In a wire straightener, each grooved roll turns on a 6204 bearing held by an M20 bolt, and something must keep that bearing at its height above the mounting face. From that face, the bearing lies between 18 and 32 mm, with an inner ring 28.7 mm across outside, and the turning roll between 11 and 39 mm, with a lip of 41 mm bore below the bearing; under the adjustable rolls the face is cut by a window 36 mm wide that runs across the wire. The wire pushes the roll sideways with up to 7 kN, 25 mm above the face, among scale and oil; with 15 rolls on each of 20 machines, 300 pieces are needed a year.

The bolt has to clamp the bearing's inner ring and leave the outer ring and the roll free. A stepped ring does both, and being round it is turned from quenched and tempered 42CrMo4 bar, then blackened against rust.

Its nose is 28 mm across and ends at 18 mm, so it touches only the inner ring and stays 6.5 mm clear of the roll's lip all round. The flange below is 8 mm thick, which leaves 3 mm under the roll.

The flange is 62 mm across to bridge the 36 mm window with 13 mm on either side. Beside the window it still reaches about 25 mm each way across the wire. The roll's tilting moment of 7 kN x 25 mm is then held by about 7 kN of bolt tension, which an M20 gives easily. The 20.5 mm hole lets the bolt through.

The bolt calls for that steel. To keep the roll from slipping on an oily face, at a friction of 0.12, the 7 kN push needs about 60 kN of tension, and an M20 of class 8.8, tightened as usual, pulls with about 125 kN. On the nose's 286 mm² that is about 440 MPa, while plain C45 bar yields at 300 to 370 MPa: a nose of that would be squashed and the bolt go slack. The 42CrMo4 bar has a yield point of at least 650 MPa.

Over the window even that steel doesn't stand the full 125 kN. Half of the pull bears down on each side, about 10.2 mm inside the window's edge, and bends the spacer across its hole, where flange and nose together have a section modulus of about 600 mm³. 62.5 kN x 10.2 mm then gives about 1070 MPa at the nose's end. So the bolt is tightened to a set torque, 240 N m with the thread lightly oiled, which pulls with about 70 kN. That is still more than the 60 kN needed, and the bending stress falls to about 600 MPa, below the steel's yield point.

The part in build123d (millimetres):

```python
"""Roll spacer."""

import math
from build123d import *

ROLL_STANDOFF = 25
ADD = Mode.ADD
AXES = {"X": Vector(1, 0, 0), "Y": Vector(0, 1, 0), "Z": Vector(0, 0, 1)}


def polar(r, angle, about=(0, 0)):
    return about[0] + r * math.cos(math.radians(angle)), about[1] + r * math.sin(math.radians(angle))


def bearing_of(a, b):
    return math.degrees(math.atan2(b[1] - a[1], b[0] - a[0]))


def path(corners, closed=False):
    """Lines through corners (u, v) or (u, v, radius)."""
    runs = []
    for k, c in enumerate(corners):
        p, r = c[:2], c[2] if len(c) > 2 else 0
        if r:
            back, on = bearing_of(p, corners[k - 1]), bearing_of(p, corners[(k + 1) % len(corners)])
            half = ((on - back + 180) % 360 - 180) / 2
            leg = r / abs(math.tan(math.radians(half)))
            runs.append((polar(leg, back, p), polar(math.hypot(leg, r) - r, back + half, p), polar(leg, on, p)))
        else:
            runs.append((p,))
    with BuildLine() as line:
        for k, run in enumerate(runs):
            if (k or closed) and math.dist(runs[k - 1][-1], run[0]) > 1e-6:
                Line(runs[k - 1][-1], run[0])
            if len(run) == 3:
                ThreePointArc(*run)
    return line.wire()


def spin(axis, corners, mode=ADD):
    """Revolves corners (along, radius) about the axis."""
    with BuildSketch({"X": Plane.XY, "Y": Plane.YZ, "Z": Plane.ZX}[axis]) as sketch:
        add(Face(path(corners, True)))
    revolve(sketch.sketch, Axis((0, 0, 0), AXES[axis]), mode=mode)


def turned(axis, start, *steps, hole=0, edge=1, mouth=None, root=0):
    """Steps (diameter, where it ends) in rising order, with every outer corner and both mouths chamfered; root is the radius at the shoulders."""
    mouth = mouth or edge
    corners = [(start + mouth, hole / 2), (start, hole / 2 + mouth)] if hole else [(start, 0)]
    for k, (d, end) in enumerate(steps):
        before, after = steps[k - 1][0] if k else 0, steps[k + 1][0] if k + 1 < len(steps) else 0
        corners += [(start, d / 2 - edge), (start + edge, d / 2)] if d - before > 2.5 * edge else [(start, d / 2, root if before > d else 0)]
        corners += [(end - edge, d / 2), (end, d / 2 - edge)] if d - after > 2.5 * edge else [(end, d / 2, root if after > d else 0)]
        start = end
    spin(axis, corners + ([(start, hole / 2 + mouth), (start - mouth, hole / 2)] if hole else [(start, 0)]))


with BuildPart() as spacer:  # 42CrMo4, quenched and tempered to yield at 650 MPa or more; its M20 bolt is lightly oiled and tightened to 240 N m
    turned("Z", 0, (62, 8), (28, ROLL_STANDOFF - 7), hole=20.5, edge=0.5)

result = spacer.part
```
